The casting of the tilt gearbox has a round opening, 70 mm across, through which a fitter resets the worm's play. Please design what closes it.

Round the opening is a flat face with four M4 threads, 9 mm deep, evenly spaced on an 80 mm circle. Inside, the adjusting sleeve can come to within 1 mm of that face. A sight glass has its 32 mm seat in the same face, centred 68 mm from the middle of the opening.

The part carries no load and holds back no oil, as the sleeve has its own seals. It keeps out chips and splashed coolant. It may stay on for a year or more, until dried coolant has stuck it down, and must then come off without a lever scarring the casting. We build 300 tables a year with one opening each.

With only 1 mm free behind the face and no load, a flat disc does the job. It is 90 mm across, so it bears on a 10 mm wide ring round the opening and stays 7 mm clear of the sight glass's seat.

It is laser-cut from 3 mm S235; 300 a year would not pay for a press tool. Four 4.5 mm holes match the casting's threads.

Two more holes on the same 80 mm circle, midway between screw holes and opposite each other, are tapped M4. They lie over the solid face of the casting. To free a stuck cover, the fitter takes out its screws and winds two of them into these threads, which pushes the disc off squarely. The 3 mm thickness gives the threads four turns.

The disc is deburred and blackened. Blackening slows rust and adds only about a micrometre, so the threads still run freely.

The part in CadQuery (millimetres):

```python
"""Worm cover. The z axis runs through the middle of the opening, into the casting, whose flat face is at z = -115."""

import cadquery as cq

HOUSING_FRONT = -115
COVER_D, COVER_T = 90, 3
HOLE_CIRCLE_D = 80
COVER_HOLE_D = 4.5
JACK_THREAD_D = 4

cover = (
    cq.Workplane("XY", origin=(0, 0, HOUSING_FRONT - COVER_T))
    .circle(COVER_D / 2)
    .polarArray(HOLE_CIRCLE_D / 2, 0, 360, 4)
    .circle(COVER_HOLE_D / 2)
    .polarArray(HOLE_CIRCLE_D / 2, -45, 360, 2)
    .circle(JACK_THREAD_D / 2)
    .extrude(COVER_T)
)

result = cover
```
